The rear of a robot's mast, full of electrical units, needs a door that also carries the controls and two 80 mm fans; 40 a year, indoors. Heights are from the floor and widths from the centre line, positive to the right as seen from the robot's front: the frame's opening reaches 278 mm to either side and up to 1,722, and a deck lies at 302. Two hinges take M5 screws at 255, at heights of 520 and 1,530 ± 18, on a welded frame that scatters by about a millimetre; the latch sits at (-250, 1,020) and an M5 earth screw at (255, 600). Six 22 mm controls stand 55 mm apart from -165 to 110 at 1,300, two more at -82.5 and 27.5 at 1,375, the fans are centred at -20 and 120 at 1,540, and bonded stiffeners run upright at 190 on both sides.

With stiffeners bonded on, the door itself can stay a flat sheet. Aluminium 5052 of 1.5 mm keeps it near 3 kg on its two hinges. One laser program cuts the outline and every opening.

It is 576 mm wide and reaches from 310 to 1,738 mm. So it laps the frame by 10 mm at the sides and 16 mm on top, and clears the deck by 8 mm.

Air passes 6 mm slots. Eighteen near the bottom open about 11,300 mm², more than twice the 4,800 mm² in front of the fans, so the lower vents do not throttle them.

The hinge holes are 6.6 mm for M5 screws, which lets the door be set square on a scattered frame. The controls have 22.3 mm holes. Outline and slots are chamfered 0.3 mm on both faces, since hands meet them, and the sheet is powder-coated. On the inner face a disc of 15 mm round the earth screw's hole is masked, so that the earth wire's ring terminal lies on bare metal.

CAD program (CadQuery, mm):

```python
"""Door."""

import cadquery as cq

EDGE_BREAK = 0.3  # on the open edges of pieces that are too large to tumble
DECK = 302
OPENING = 278
CLEAR = {2.5: 2.9, 3: 3.4, 4: 4.5, 5: 5.5, 6: 6.6, 8: 9, 10: 11}


def grid(us, vs):
    return [(u, v) for u in us for v in vs]


def shifted(spots, u, v):
    return [(a + u, b + v) for a, b in spots]


def both(u):
    return -u, u


DOOR_TOP = 1738
DOOR_HALF = OPENING + 10
DOOR_THICK = 1.5
HINGES_Z = (520, 1530)
HINGE_HOLES = {1: 18, -1: 34}
LATCH_AT = (-250, 1020)
HINGE_X = DOOR_HALF + 1
DOOR_EARTH = (255, 600)
OPERATOR = 22.3
CONTROLS = {name: (110 - 55 * k, 1300) for k, name in enumerate(("Stop button", "Horn", "Service socket", "Brake release", "Reset button",
                                                                 "Main switch"))}
CONTROLS |= {"Network socket": (27.5, 1375), "Brake selector": (-82.5, 1375)}  # their leads drop between the others
FANS, FAN_SPOTS, LATCH_SPOTS = [(-20, 1540), (120, 1540)], grid(both(35.75), both(35.75)), grid([0], both(16))


def hinge_screws(leaf):
    """leaf: 1 on the frame, -1 on the door."""
    return grid([HINGE_X + leaf * HINGE_HOLES[leaf]], [z + v for z in HINGES_Z for v in both(18)])


fan_vents = [(u, v + k * 10) for u, v in FANS for k in range(-3, 4)]
low_vents = [(u, 370 + k * 14) for u in (-130, 0, 130) for k in range(6)]
small_screws = [s for at in FANS for s in shifted(FAN_SPOTS, *at)] + shifted(LATCH_SPOTS, *LATCH_AT)

# The sheet with its vents; the outline and the vents are chamfered on both faces
door = (
    cq.Workplane("XZ")
    .moveTo(0, (DECK + 8 + DOOR_TOP) / 2)
    .rect(2 * DOOR_HALF, DOOR_TOP - DECK - 8)
    .extrude(-DOOR_THICK)
    .edges("|Y")
    .fillet(10)
    .pushPoints(fan_vents)
    .slot2D(52 + 6, 6)
    .cutBlind(-DOOR_THICK)
    .pushPoints(low_vents)
    .slot2D(100 + 6, 6)
    .cutBlind(-DOOR_THICK)
    .faces("<Y or >Y")
    .edges()
    .chamfer(EDGE_BREAK)
)

# Screws and operators cover these holes, which stay sharp
result = (
    door
    .pushPoints(small_screws)
    .circle(CLEAR[4] / 2)
    .cutBlind(-DOOR_THICK)
    .pushPoints(hinge_screws(-1))  # wide, for the scatter of the welded frame
    .circle(CLEAR[6] / 2)
    .cutBlind(-DOOR_THICK)
    .pushPoints(list(CONTROLS.values()))
    .circle(OPERATOR / 2)
    .cutBlind(-DOOR_THICK)
    .pushPoints([LATCH_AT])
    .circle(18 / 2)
    .cutBlind(-DOOR_THICK)
    .pushPoints([DOOR_EARTH])
    .circle(CLEAR[5] / 2)
    .cutBlind(-DOOR_THICK)
)
```
